Each crank of a robot reducer runs in two tapered roller bearings. Their outer rings (cups) are pressed into bores, with a circlip behind each. The distance between cup and circlip differs from bore to bore, and this part fills it.

- Bore: 34.98 mm.
- Cup: its back face is flat, from 27.1 mm inside to nearly the full bore outside.
- Circlip: 1.5 mm thick and about 31.6 mm inside, on the other side.
- Gap: gauged at assembly, anywhere from 0.7 to 1.45 mm. At one end of the crank it settles the height, at the other the bearing preload, so the fit has to be close.
- Axial load: about 5.4 kN in an emergency stop, always outward, whichever way the torque acts.
- It drops in by hand, in grease.
- Six per reducer, 18,000 a year.

The gap is known only at assembly, so thickness has to be easy to adjust while everything else stays the same. I stamp a flat ring from spring steel strip and grind both faces to the size needed, from 0.7 to 1.45 mm. The nominal is 1.2 mm. Grinding also keeps the faces parallel, so the cup isn't tilted.

The ring is 34.8 mm outside, which leaves 0.09 mm a side in the bore: it drops in by hand but can't shift sideways. Inside it is 27.5 mm, so it backs almost the whole face of the cup without reaching into the bearing.

The circlip touches the smaller area, about π/4 x (34.8² - 31.6²) = 167 mm². At 5.4 kN the pressure is 32 MPa, so the shim won't bed down and lose the preload.

The model, in CadQuery:

```python
"""Cup shim."""

import cadquery as cq

SHIM_BORE, SHIM_D, SHIM_T = 27.5, 34.8, 1.2  # ground 0.7 to 1.45: the front one sets the crank's height, the rear one its preload
bore = SHIM_BORE
d = SHIM_D
thickness = SHIM_T

ring = cq.Workplane("XY").circle(d / 2).circle(bore / 2).extrude(thickness)

result = ring
```
